The right half of a toy robot's face also carries its head. From the chin on the middle plane, x runs out to the robot's right, y back and z up.

- The gearbox's side is at x = 12. From it stand a 2.4 mm peg at y 26.5, z 6.8, ending at x = 14.7, and a rod, 5.0 mm thick here, at y 18.8, z -0.1, which passes on outward into a shoulder block that starts at x = 14.8.
- The head rests at z = 19 and has a push-fit socket for a 3.2 mm peg, 3.4 long, at x 9.5, y 10.9.
- A collar outside has a socket for a 3.6 mm peg with a 0.6 mm flat, at y 11.6, z 8.4, from x = 20.7 to 24. The flat faces down, turned 22 degrees toward the back.
- The left half meets it at x = 0.
- The front takes flat stickers up to 14 mm wide, from z 2 to 18.
- Pressing the head on may load this half with 70 N.
- Hand assembly, dry. 100,000 a year.

The head's push sizes this piece. Its 70 N acts 7.9 mm ahead of the rod, which makes about 555 N mm. Rod and small peg are 10.3 mm apart, so the peg takes 54 N. A tail 2.65 mm thick reaches back over both. The peg is weakest in bending: 54 N at 1.4 mm from its root make 76 N mm. On the 2.4 mm peg's section modulus of 1.36 mm³ that is 56 MPa, and ABS yields at about 45, so that peg may bend or crack when the head is pressed on. The gearbox's designer is therefore asked for a 3 mm peg in the same place, whose 2.65 mm³ bring the stress down to 29 MPa. The hole here is drawn for it and would be loose on the smaller one, so the two pieces must change together. The bearing pressure is 54 / (3 × 2.65) = 6.8 MPa, which ABS bears, and the tail's edge leaves about 1 mm of wall behind the hole.

Three crush ribs grip the small peg. The rod's hole is 0.1 mm free, so the rod locates without a second tight fit.

The rest is a 1.2 mm shell with a flat front, swept back 13 degrees, for the stickers. Pegs for head and collar are part of it. The collar's has its flat, so the collar can't turn.

It is injection moulded and parted at the joint face. Under the tail and the head's peg the walls slope the other way, so that the mould's core can stand there and form both without slides.

The part in build123d (millimetres):

```python
"""Right face: the left one, built with Y up, then mirrored. In the result X runs back from the chin, Y down and Z out to the robot's right."""

import math
from functools import cache
from build123d import *

WALL = 1.2
DRAFT = 1
RIB_TIGHT, RELIEF = 0.09, 0.1  # push fits, on the diameter: over the crush ribs, and free between them
RIB_W, SMALL_PEG = 0.3, 3  # a crush rib yields before its boss does; a peg on three of them goes home with 35 N
SHUT_OFF = 3  # the draft where steel shuts on steel
KEY_FLAT = 0.6  # on pegs that carry a turning load
SEAT = 3  # the plain, gripping end of a peg
LEAD_IN = 0.3
HIP = (0, 43.5)
GEARBOX_TILT = 42
CHIN = (-12.4, 70.4)
COLLAR_AT, COLLAR_TILT = (-15.6, 68.8), 22
CASE_HALF = 12
ROD_AT = (22.7, 15.6)
ROD_D = 4.8
ROD_END = 21
FACE_PEG_AT, FACE_PEG_D = (33, 15.6), 3  # asked of the gearbox: a peg of 2.4 would bend as the head is pressed on
EYE_AT = (23, -7.7)
FACE = [(-1, -0.6), (17.4, 10.6, 1), (17.4, 19, 1), (-1, 19)]
FACE_HALF, FACE_SWEEP = 14.7, 13
FACE_TAIL = [(9, 11), (9, 5.8, 1), (13, 4.8, 1), (15.4, -3.2, 2.5), (20, -4.6, 2.5), (30.7, 6.9, 2.4), (25.1, 10.9, 3), (16, 13)]
HEAD_PEG_AT, HEAD_PEG_D, HEAD_PEG_L = (9.5, -1.5), 3.2, 3.4
COLLAR_PEG_AT, COLLAR_PEG_D, COLLAR_PEG_END = (17.5, 3.7), 3.6, 24
SLOPE, SHUT_SLOPE = math.tan(math.radians(DRAFT)), math.tan(math.radians(SHUT_OFF))
ORIGIN = (0, 0)


def polar(r, degrees, centre=ORIGIN):
    return centre[0] + r * math.cos(math.radians(degrees)), centre[1] + r * math.sin(math.radians(degrees))


def bearing(a, b):
    return math.degrees(math.atan2(b[1] - a[1], b[0] - a[0]))


def placed(point, centre, degrees):
    return polar(math.hypot(*point), bearing(ORIGIN, point) + degrees, centre)


def less(a, b):
    return a[0] - b[0], a[1] - b[1]


ROD, FACE_PEG, SMALL_ARM_AT = (placed(p, HIP, GEARBOX_TILT) for p in (ROD_AT, FACE_PEG_AT, EYE_AT))
COLLAR_PEG = placed(COLLAR_PEG_AT, COLLAR_AT, COLLAR_TILT)
FACE_TOP = FACE[-1][1]


def outline(corners, z=0, inset=0, plane=Plane.XY):
    """A face through corners (x, y, radius), drawn in by inset."""
    points = [Vector(c[0], c[1], z) for c in corners]
    turn = math.copysign(1, sum(a.cross(b).Z for a, b in zip(points, points[1:] + points[:1])))
    ways = [(b - a).normalized() for a, b in zip(points, points[1:] + points[:1])]
    inward = [Vector(-w.Y, w.X) * turn for w in ways]
    points = [p + (inward[k - 1] + inward[k]) * (inset / (1 + inward[k - 1].dot(inward[k]))) for k, p in enumerate(points)]
    sides = [(b - a).length for a, b in zip(points, points[1:] + points[:1])]
    bends = [math.atan2(ways[k - 1].cross(w).Z, ways[k - 1].dot(w)) for k, w in enumerate(ways)]
    backs = [max(c[2] - inset * math.copysign(1, b * turn), 0.2) * math.tan(abs(b) / 2) if len(c) > 2 else 0 for c, b in zip(corners, bends)]
    fits = [min(1, 0.98 * side / (a + b + 1e-9)) for side, a, b in zip(sides, backs, backs[1:] + backs[:1])]
    backs = [back * min(fits[k - 1], fits[k]) for k, back in enumerate(backs)]
    edges = []
    for k, p in enumerate(points):
        if backs[k]:
            edges.append(Edge.make_tangent_arc(p - ways[k - 1] * backs[k], ways[k - 1], p + ways[k] * backs[k]))
        after = (k + 1) % len(points)
        edges.append(Edge.make_line(p + ways[k] * backs[k], points[after] - ways[k] * backs[after]))
    return plane * Face(Wire(edges))


def drafted(corners, z0, z1, inset=0):
    """Two sections of a wall that narrows from z0 to z1."""
    return [outline(corners, z0, inset), outline(corners, z1, inset + abs(z1 - z0) * SLOPE)]


def across(corners, plane, start=-40, end=40, inset=0):
    """Two sections of a profile that runs straight through a piece."""
    return [outline(corners, z, inset, plane) for z in (start, end)]


def shut_off(x0, x1, y0, y1, base, tip):
    """Two sections of the room that a pad of the mould takes; the sizes hold at its tip, and it widens toward its base."""
    return [outline(oblong(x0, x1, y0, y1), z, -abs(z - tip) * SHUT_SLOPE) for z in (base, tip)]


def oblong(x0, x1, y0, y1, *radius):
    return [(x0, y0, *radius), (x1, y0, *radius), (x1, y1, *radius), (x0, y1, *radius)]


def round_solid(profile):
    corners = [(0, profile[0][1]), *((d / 2, z) for d, z in profile), (0, profile[-1][1])]
    return Solid.revolve(outline(corners, plane=Plane.XZ), 360, Axis.Z)


def turned(profile, mode=Mode.ADD):
    """A round feature through (diameter, z) at each active location."""
    add(round_solid(profile), mode=mode)


def peg(d, root, tip, flat=0):
    """A drafted peg that ends in a plain seat and a lead-in; a flat on -Y keys it."""
    way, stem = math.copysign(1, tip - root), abs(tip - root) - SEAT
    start = [(d + 2 * SLOPE * stem, root), (d, tip - way * SEAT)] if stem > 0.6 else [(d, root)]
    body = round_solid([*start, (d, tip - way * LEAD_IN), (d - 2 * LEAD_IN, tip)])
    if flat:
        body -= Solid.make_box(d, d, 2 * SEAT, Plane((-d / 2, flat - 1.5 * d, tip - SEAT - LEAD_IN)))
    add(body)


def hole_profile(d, mouth, tip, floor, fit):
    """The hole for a peg of d that reaches to tip, cored on to floor."""
    way, stem = math.copysign(1, tip - mouth), abs(tip - mouth) - SEAT
    wide = d + fit + 2 * SLOPE * stem if stem > 0.6 else d + fit
    guide = [(d + fit, tip - way * SEAT)] if stem > 0.6 else []
    behind = [(d + fit, tip + way * 0.3), (d + fit - 2 * SLOPE * abs(floor - tip), floor)] if way * (floor - tip) > 2.6 else [(d + fit, floor)]
    return [(wide + 2 * LEAD_IN * 0.7, mouth), (wide, mouth + way * LEAD_IN), *guide, *behind]


def crush_ribs(rows, count):
    """Narrow ribs round a hole, whose crests follow rows of (diameter, z); they take up the scatter of peg and hole."""
    (d, start), (_, end) = rows[0], rows[-1]
    sides = drafted(oblong(0.2, d / 2, -RIB_W / 2, RIB_W / 2), end, start, -abs(end - start) * SLOPE)
    rib = Solid.make_loft([f.outer_wire() for f in sides], True) - round_solid(rows)
    return [rib.rotate(Axis.Z, 30 + 360 * k / count) for k in range(count)]


def rib_rows(size, mouth, tip, floor, tight):
    """A lead-in, a plain crest for the last of a peg that reaches to tip, and draft from there to the floor."""
    way, crest = math.copysign(1, tip - mouth), size - tight
    start = tip - way * min(SEAT, abs(tip - mouth))
    behind = [(crest, tip + way * 0.2), (crest - 2 * SLOPE * abs(floor - tip), floor + way)] if way * (floor - tip) > 1 else [(crest, floor + way)]
    return [(crest + 1.2, start), (crest, start + way * 0.6), *behind]


def ribbed_socket(d, mouth, tip, floor, tight=RIB_TIGHT, flat=0):
    """A push fit on crush ribs: three for a small peg and six for a large one, of which one may be a flat key."""
    way, rows = math.copysign(1, tip - mouth), rib_rows(d, mouth, tip, floor, tight)
    start = rows[0][1]
    hole = round_solid(hole_profile(d, mouth, tip, floor, RELIEF)) - crush_ribs(rows, 6 if d > SMALL_PEG else 3)
    if flat:
        key = [(-d, start - way * 0.1), (-d / 2, start - way * 0.1), (flat - d / 2, start + way * 0.45), (flat - d / 2, tip),
               (flat - d / 2 + SLOPE * abs(floor + way - tip), floor + way), (-d, floor + way)]
        hole -= Solid.make_loft([f.outer_wire() for f in across(key, Plane.YZ)], True)
    add(hole, mode=Mode.SUBTRACT)


def face_body(wall):
    sweep = math.tan(math.radians(FACE_SWEEP))
    with BuildPart() as body:
        loft(drafted(FACE, 0, FACE_HALF - wall, wall), ruled=True)
        loft(across([(-3 * sweep, -3), (40, -3), (40, 20), (20 * sweep, 20)], Plane.XZ, inset=wall), ruled=True, mode=Mode.INTERSECT)
    return body.part


def face_pads():
    """Where the core stands under the tail and under the head's peg, as (x0, x1, y0, y1, z)."""
    (xs, ys), at, boss = zip(*(corner[:2] for corner in FACE_TAIL)), HEAD_PEG_AT[1] - CHIN[0], HEAD_PEG_D / 2 + 1
    return [(min(xs), max(xs) + 1, min(ys) - 1, max(ys), CASE_HALF + 0.05), (at - boss, at + boss, FACE_TOP - 0.6, FACE_TOP + HEAD_PEG_L + 1, HEAD_PEG_AT[0])]


@cache
def make_left_face():
    seat = CASE_HALF + 0.05
    with BuildPart() as face:
        add(face_body(0))
        fillet(face.edges().group_by(Axis.Z)[-1].sort_by(Axis.X)[0], 0.9)
        loft(drafted(FACE_TAIL, seat, FACE_HALF), ruled=True)
        for *room, top in face_pads():  # under the tail and the head's peg the walls are drafted the other way
            loft(shut_off(*room, 0, top), ruled=True, mode=Mode.SUBTRACT)
            with BuildPart():
                loft([outline(FACE, 0, top * SLOPE * 0.6), outline(FACE, top)], ruled=True)
                loft(shut_off(*room, 0, top), ruled=True, mode=Mode.INTERSECT)
        add(face_body(WALL), mode=Mode.SUBTRACT)
        with Locations(less(FACE_PEG, CHIN)):
            ribbed_socket(FACE_PEG_D, seat, FACE_HALF, FACE_HALF)
        with Locations(less(ROD, CHIN)):
            root = ROD_D + 2 * SLOPE * (ROD_END - SEAT - seat)
            turned([(root + RELIEF, seat), (root + RELIEF, FACE_HALF)], Mode.SUBTRACT)
        with Locations(Pos(less(COLLAR_PEG, CHIN)) * Rot(0, 0, COLLAR_TILT)):
            peg(COLLAR_PEG_D, FACE_HALF - 0.2, COLLAR_PEG_END, KEY_FLAT)
        with Locations(Plane((HEAD_PEG_AT[1] - CHIN[0], FACE_TOP, HEAD_PEG_AT[0]), x_dir=(1, 0, 0), z_dir=(0, 1, 0))):
            turned([(HEAD_PEG_D + 1.6, -0.6), (HEAD_PEG_D + 1.6, 0)])
            peg(HEAD_PEG_D, 0, HEAD_PEG_L)
    return face.part


piece = make_left_face()
about = Plane.XZ

with BuildPart() as mirrored:
    add(mirror(piece, about, mode=Mode.PRIVATE))

result = mirrored.part
```
